Please design a peg for the left side frame of a welding positioner. It has two jobs. It holds the end of a frame rod, in place of a screw, and it gives a hanging point beside the loose control box for leads on a slotted sheet tab.

Take the frame's outer face as datum. The frame is 6 mm plate with an 11 mm hole. Behind it sits a 19 mm rod, tapped M10 to a depth of 24 mm. The tab is up to 1.5 mm thick and should hang between 40 and 50 mm outside the datum, behind the head of an M6 x 12 cap screw. Allow for 5 kg hanging there.

The peg must clamp the frame against the rod and be tightened with an ordinary spanner. Quantity: 400 a year.

One turned piece does both jobs: an M10 stud at one end and an M6 thread at the other. It is S235 bar, 16 mm across, so its shoulder seats on the plate 2.5 mm all round the 11 mm hole.

The stud is 20 mm long. After the 6 mm plate, 14 mm is left in the rod. A 4 mm relief at the shoulder ends the thread inside the plate, so the shoulder pulls up tight. Its 7.8 mm diameter is the weakest section. Five kilograms at 46 mm hangs 50 mm from the relief's inner end. That gives 2.5 N m, or 53 MPa there even if the shoulder gave no support.

The body stands out 45 mm. With the M6 screw left 2 mm proud, the tab slips behind its head. The head clamps nothing, so the screw goes in with threadlocker to keep that gap. The thread is 14 mm deep for the 10 mm that goes in.

Two milled flats, 13 mm across and 12 mm long, take the spanner.

The model, in OpenSCAD:

```openscad
// Box peg.

$fn = 96;

ROD_SCREW = 10;
PEG_D = 16;
PEG_L = 45;
PEG_STUD = 20;
PEG_FLATS = 13;
PEG_FLAT_L = 12;
PEG_NECK = [7.8, 4];  // thread relief: diameter, width
PEG_TAP = 14;
PEG_TAP_D = 6;
PITCH = 1;  // of the tapped thread
STUD_CHAMFER = 1;
PEG_CHAMFER = 0.5;
eps = 0.01;

// A blind hole down from z = 0, with the point of a 140 degree drill.
module drilled(d, pitch, depth) {
    core = d - pitch;
    rotate_extrude()
        polygon([
            [0, eps],
            [d / 2, eps],
            [d / 2, -depth],
            [core / 2, -depth],
            [core / 2, -depth - 2 * pitch],
            [0, -depth - 2 * pitch - 0.18 * core]
        ]);
}

module box_peg() {
    rotate_extrude()
        polygon([
            [0, -PEG_STUD],
            [ROD_SCREW / 2 - STUD_CHAMFER, -PEG_STUD],
            [ROD_SCREW / 2, -PEG_STUD + STUD_CHAMFER],
            [ROD_SCREW / 2, -PEG_NECK[1]],
            [PEG_NECK[0] / 2, -PEG_NECK[1]],
            [PEG_NECK[0] / 2, 0],
            [PEG_D / 2, 0],
            [PEG_D / 2, PEG_L - PEG_CHAMFER],
            [PEG_D / 2 - PEG_CHAMFER, PEG_L],
            [0, PEG_L]
        ]);
}

difference() {
    box_peg();
    translate([0, 0, PEG_L])
        drilled(PEG_TAP_D, PITCH, PEG_TAP);
    // spanner flats
    for (s = [-1, 1])
        translate([0, s * (PEG_FLATS + PEG_D) / 2, PEG_FLAT_L])
            cube([PEG_D, PEG_D, PEG_FLAT_L], center = true);
}
```
